- Joins a fork pocket to the side of a robot's column.
- Datum: centre of the pocket's inner wall; x along the pocket, z up.
- Pocket: a steel tube 415 long, 101.6 high and 177.8 deep, lying flat against the part. Its wall has holes for four M12 screws at (±175, ±18), put in from inside the tube.
- Column: two round faces, 51 mm across and in one plane, with M20 threads at (66, −84) and (−167, −84).
- Load: one fork's share of a 1,200 kg robot, 6 kN upward at the middle of the pocket's depth.
- Workshop air with coolant mist; the part stays on the robot.
- 300 a year.

The column's threads lie 84 mm below the pocket's centre, so the pocket can't bolt straight on. A flat plate bridges the offset and needs no welding.

The load acts 97 mm out from the middle of the plate's thickness and bends it with 0.58 kN m along the line of the M20 bolts. The bolt nearer the middle takes 167/233 of that, or 0.42 kN m. I count only 80 mm of width there, less the 22 mm hole. At 15.88 mm thickness that leaves a modulus of 2,438 mm³ and 171 MPa, below the 235 of mild steel. The same thickness gives the M12 screws a full thread, so no nuts are needed behind the plate, where nobody could hold them.

The plate is 400 mm long, to take the pocket's outer screws, and runs from 46 mm above the centre to 114 mm below, which leaves 19 mm of steel under the bolt holes. It is laser-cut, tapped and zinc-plated, since forks would soon scrape paint off round the pocket.

CAD program (CadQuery, mm):

```python
"""Pocket plate, drawn lying flat: y is the brief's z, and the pocket lies on the upper face, at z = 0."""

import cadquery as cq

CLEAR = {3: 3.4, 4: 4.5, 5: 5.5, 6: 6.6, 8: 9, 10: 11, 12: 13.5, 16: 17.5, 20: 22, 24: 25}


def corners(x, y):
    return [(x, y), (-x, y), (-x, -y), (x, -y)]


POCKET_AT = (-218, 542)
POCKET_PLATE_T = 15.88
POCKET_BOLTS, POCKET_SCREWS = [(-152, 458), (-385, 458)], corners(175, 18)
POCKET_PLATE_BOLTS = [(x - POCKET_AT[0], z - POCKET_AT[1]) for x, z in POCKET_BOLTS]

# x, y and corner radius
OUTLINE = [(-200, 46, 6), (-200, -114, 12), (110, -114, 40), (200, -92, 12), (200, 46, 6)]

# a plate lies under its upper face
plate = cq.Workplane("XY").polyline([(x, y) for x, y, r in OUTLINE]).close().extrude(-POCKET_PLATE_T)
for x, y, r in OUTLINE:
    plate = plate.edges(cq.selectors.NearestToPointSelector((x, y, -POCKET_PLATE_T / 2))).fillet(r)

result = (
    plate.faces(">Z")
    .workplane(origin=(0, 0, 0))
    .pushPoints(POCKET_SCREWS)
    .hole(12)  # M12 threads, at their major diameter
    .pushPoints(POCKET_PLATE_BOLTS)
    .hole(CLEAR[20])
)
```
